Fifty times a year, this half shell closes with a left one into a tilting camera ball, and holds everything inside it. From the ball's centre, x to the lens and y left, the halves meet on y = 0 with screws at x = -20, z = ±20; the fork leaves a 39.3 mm radius and a cheek at y = -31, whose 10.04 mm trunnion ends at y = -23 and takes a 10 x 19 x 5 bearing and a 10 x 1 O-ring, and whose 4.6 mm stop groove, 2.1 deep at 14 mm radius, runs above the axis from 20 to 160 degrees for tilts of -40 to 100. Inside go a 32 mm camera board at x = 12, holes 28 apart, a servo on the tilt axis with ears at y = -14.3, z = 8.6 and -19.2, and two 1.8 mm leads held at y = 13, z = 21; a 50 mm window seats at x = 27, and rain must stay out.

Shell, bulkhead, posts and bearing seat point in different directions, so I print them as one piece in PA12 and keep camera and servo in line with the pivot.

The shell has a radius of 38.5 mm, 0.8 inside the fork, and a 2.5 mm wall, flattened at y = -30.5. The bearing's seat is milled to 18.95 mm for a light press. Behind it, an 11.82 mm gland, milled in the same setting because a print's scatter could use up the whole squeeze, leaves the 1 mm O-ring 0.89 mm, so it is squeezed by 11 %: enough to seal and, in silicone grease, with little drag.

A 4 mm peg on the flat, at 60 degrees, meets the groove's ends at -40 and 100 degrees of tilt. A 3 mm bulkhead carries the camera on four bosses, and an eye on it holds the leads, so that their free turn does the bending. Two posts take the servo's ears. A lip along the joint enters the left half and lines the two up. It doesn't seal: the joint and the window are bedded in silicone, to keep the rain out.

CAD program (CadQuery, mm):

```python
"""Right ball half. Carries camera and servo."""

import math
import cadquery as cq

BALL_R = 38.5
WINDOW_R = 25
BALL_FLAT = 30.5
BALL_WALL = 2.5
WINDOW_X = 27
APERTURE_R = 22
TRUNNION_END = 23
TILT_BEARING = (10, 19, 5)
TILT_SEAT_D = 18.95
GLAND_D = 11.82
GLAND_DEPTHS = (5.3, 6.8)
PEG_D = 4
PEG_L = 2.3
PEG_R = 14
PEG_ANGLE = 60
DUCT_D = 3.8
EYE_Y = 13
EYE_Z = 21
BALL_SCREWS = [(-20, 20), (-20, -20)]  # x, z
BULKHEAD_X, CAMERA_X, CAMERA_HOLES = 7, 12, 28
SERVO_Y, SERVO_EARS, SERVO_EAR_T = -11.8, (8.6, -19.2), 2.5  # underside, holes and thickness of the servo's ears


def polar(r, degrees):
    return r * math.cos(math.radians(degrees)), r * math.sin(math.radians(degrees))


def turned(profile, y=0, way=1):
    """A closed profile of (radius, height) points, revolved about y; heights count from y, up or down."""
    points = [(r, y + way * h) for r, h in profile]
    return cq.Workplane("XY").polyline(points).close().revolve(360, (0, 0, 0), (0, 1, 0))


def in_front(x):
    """Everything in the ball beyond x."""
    return cq.Workplane("YZ", origin=(x, 0, 0)).rect(3 * BALL_R, 3 * BALL_R).extrude(2 * BALL_R)


def ball_skin(wall=0, past=0):
    """Half of the ball, flattened at its pivot; past carries it beyond the joint face."""
    r, flat = BALL_R - wall, BALL_FLAT - wall
    rim, edge = (math.sqrt(r ** 2 - past ** 2), past), (math.sqrt(r ** 2 - flat ** 2), -flat)
    middle = math.degrees(math.asin(past / r) - math.asin(flat / r)) / 2
    return (
        cq.Workplane("XY")
        .moveTo(0, past)
        .lineTo(*rim)
        .threePointArc(polar(r, middle), edge)
        .lineTo(0, -flat)
        .close()
        .revolve(360, (0, 0, 0), (0, 1, 0))
    )


def ball_half():
    """Shell with bearing seat, stop peg, screw posts and the ledge for the window."""
    # The ball is split on its middle plane, so that camera and servo go in
    outside, inside = ball_skin(), ball_skin(BALL_WALL, 1)
    boss = (
        cq.Workplane("XZ", origin=(0, -TRUNNION_END, 0))
        .circle(TILT_BEARING[1] / 2 + 3)
        .extrude(BALL_FLAT - TRUNNION_END)
    )
    top = cq.Workplane("XZ", origin=(0, BALL_R, 0))
    room = (
        inside
        .cut(boss)
        .cut(top.pushPoints(BALL_SCREWS).circle(5).extrude(2 * BALL_R))
        .cut(top.pushPoints([(x - 8, z) for x, z in BALL_SCREWS]).rect(16, 4).extrude(2 * BALL_R))
        .cut(in_front(WINDOW_X - 3))
    )
    peg = (
        cq.Workplane("XZ", origin=(0, -BALL_FLAT, 0))
        .pushPoints([polar(PEG_R, PEG_ANGLE)])
        .circle(PEG_D / 2)
        .extrude(PEG_L)
    )
    aperture = cq.Workplane("YZ", origin=(WINDOW_X - 4, 0, 0)).circle(APERTURE_R).extrude(BALL_R)
    window = cq.Workplane("YZ", origin=(WINDOW_X, 0, 0)).circle(WINDOW_R + 0.2).extrude(BALL_R)
    return outside.cut(room).union(peg).cut(aperture).cut(window)


TILT_RELIEF_D = 16


def tilt_seat():
    """The bearing's seat, a relief for its inner ring, the O-ring's gland and the lip that keeps the ring in."""
    r, width, lip, (relief, floor) = TILT_SEAT_D / 2, TILT_BEARING[2], TILT_BEARING[0] / 2 + 0.3, GLAND_DEPTHS
    return turned([(0, 1), (r + 0.4, 1), (r + 0.4, 0), (r, -0.4), (r, -width), (TILT_RELIEF_D / 2, -width), (TILT_RELIEF_D / 2, -relief),
                   (GLAND_D / 2, -relief), (GLAND_D / 2, -floor), (lip, -floor), (lip, -width - 3), (0, -width - 3)],
                  -BALL_FLAT, -1)


lip_r = BALL_R - BALL_WALL - 0.3

# the eye that holds both leads
eye = (
    cq.Workplane("XY", origin=(3, EYE_Y, EYE_Z - 0.5))
    .box(14, 3, 9)
    .edges("|Y")
    .fillet(1)
    .cut(cq.Workplane("XZ", origin=(0, EYE_Y + 3, EYE_Z)).circle(DUCT_D / 2).extrude(6))
)
back = cq.Workplane("YZ", origin=(BULKHEAD_X, 0, 0))
bulkhead = (
    cq.Workplane("XY")
    .box(3, 17 + BALL_R, 34, centered=(False, False, True))
    .translate((BULKHEAD_X, -BALL_R, 0))
    .union(back.rarray(CAMERA_HOLES, CAMERA_HOLES, 2, 2).circle(2.5).extrude(CAMERA_X - BULKHEAD_X))
    .cut(back.rarray(CAMERA_HOLES, CAMERA_HOLES, 2, 2).circle(0.85).extrude(CAMERA_X - BULKHEAD_X))
    .cut(back.moveTo(6, 0).circle(7).extrude(3))
    .union(eye)
)

ears = cq.Workplane("XZ", origin=(0, SERVO_Y - SERVO_EAR_T, 0)).pushPoints([(0, z) for z in SERVO_EARS])
posts = ears.rect(9, 4.4).extrude(BALL_R).cut(ears.circle(0.75).extrude(7))

lip = turned([(lip_r - 1.4, -3), (lip_r + 0.9, -3), (lip_r + 0.9, -0.4), (lip_r, -0.4), (lip_r - 0.2, 2), (lip_r - 1.4, 2)])
rim = (
    lip
    .cut(in_front(WINDOW_X - 4))
    # clear of the screw posts
    .cut(cq.Workplane("XZ", origin=(0, 5, 0)).pushPoints(BALL_SCREWS).rect(28, 14).extrude(10))
)

inner = ball_skin(BALL_WALL / 2, 20)
half = (
    ball_half()
    .union(bulkhead.intersect(inner))
    .union(posts.intersect(inner))
    .union(rim)
    .cut(tilt_seat())
    .cut(cq.Workplane("XZ").pushPoints(BALL_SCREWS).circle(2).extrude(7))
)

result = half
```
